- Rotating handle on the crank of a honey extractor. The hand holds it while the crank turns at up to 100 rpm on a 170 mm radius.
- Datum: the outer face of the crank arm's end, a 23 mm round boss.
- A fixed steel sleeve, 12.7 mm thick, stands out 53 mm from this face. On its end sit a washer (16 x 1.6 mm) and the head of an M8 socket screw (13 mm wide, 8 mm high). The handle turns on the sleeve and is kept on by the washer.
- A hex key must still reach the screw.
- Load: up to 150 N across the handle, 40 N in steady use.
- Wet, sticky hands; washing; no oil.
- One for each machine, 1,500 a year.

A hand needs about 90 mm of length, but the sleeve ends at 53 mm. I use the difference to hide the screw: a 13 mm bore runs on the sleeve for 52.4 mm, then opens into a 17 mm recess that swallows washer and head and leaves the hex key a way in. No metal touches the palm.

The step between the two bores is what the washer holds. The lengths leave 0.6 mm of end play, and the bore has 0.3 mm on the sleeve, so the handle turns freely without oil. At 150 N the pressure averages 150 / (13 x 52) = 0.2 MPa. It is not even, though: the middle of the hand is 45 mm from the arm, 7.4 mm short of the step, so the load bears on only the last 3 x 7.4 = 22 mm of the bore and peaks at 2 x 150 / (13 x 22) = 1 MPa. Nylon still bears that easily at this slow rubbing speed.

Outside, it swells from 21 to 27 mm and ends in a 29 mm cap that stops the hand from sliding off. Eight shallow flutes help sticky fingers.

It is moulded in glass-filled nylon, parted at the cap's widest line. The wall grows from 4 mm at the arm to 6 mm at the step, where the recess brings it back to 4 mm. The moulded bore is tapered, so it is drilled out straight.

CAD program (CadQuery, mm):

```python
"""Grip."""

from math import radians, tan
import cadquery as cq

INCH = 25.4
DRAFT = 0.6  # degrees, of the moulds
ARM_END_L = 17
GRIP_L, GRIP_SMALL_D, GRIP_LARGE_D, GRIP_CAP_D, GRIP_CAP_L, GRIP_EDGE, GRIP_RECESS, FLUTES, FLUTE_D = 90, 21, 27, 29, 15, 2, 17, 8, 3
SLEEVE_D = INCH / 2
SLEEVE_L = 67
SLEEVE_SEAT = 3
GRIP_PLAY = 0.3
GRIP_BORE, GRIP_SEAT = SLEEVE_D + GRIP_PLAY, SLEEVE_SEAT + SLEEVE_L - ARM_END_L - 2 * GRIP_PLAY


def slope(angle):
    return tan(radians(angle))


def grip_moulding():
    neck = GRIP_L - GRIP_CAP_L
    grip = (
        cq.Workplane("XZ")
        .polyline([
            (GRIP_BORE / 2, 0),
            (GRIP_SMALL_D / 2, 0),
            (GRIP_LARGE_D / 2, neck),
            (GRIP_CAP_D / 2 - 0.2, neck),
            (GRIP_CAP_D / 2, GRIP_L),
            (GRIP_RECESS / 2 + (GRIP_L - GRIP_SEAT) * slope(DRAFT), GRIP_L),
            (GRIP_RECESS / 2, GRIP_SEAT),
            (GRIP_BORE / 2, GRIP_SEAT),
        ])
        .close()
        .revolve(360, (0, 0, 0), (0, 1, 0))
        .faces(">Z")
        .edges(cq.selectors.RadiusNthSelector(-1))
        .fillet(GRIP_EDGE)
    )
    circle = cq.Wire.makeCircle(
        FLUTE_D / 2,
        cq.Vector((GRIP_SMALL_D + FLUTE_D / 2) / 2, 0, 0),
        cq.Vector(0, 0, 1),
    )
    run = cq.Vector((GRIP_LARGE_D - GRIP_SMALL_D) / 2, 0, neck)
    flute = cq.Workplane(obj=cq.Solid.extrudeLinear(cq.Face.makeFromWires(circle), run))
    for i in range(FLUTES):
        grip = grip.cut(flute.rotate((0, 0, 0), (0, 0, 1), i * 360 / FLUTES))
    return grip


result = grip_moulding()
```
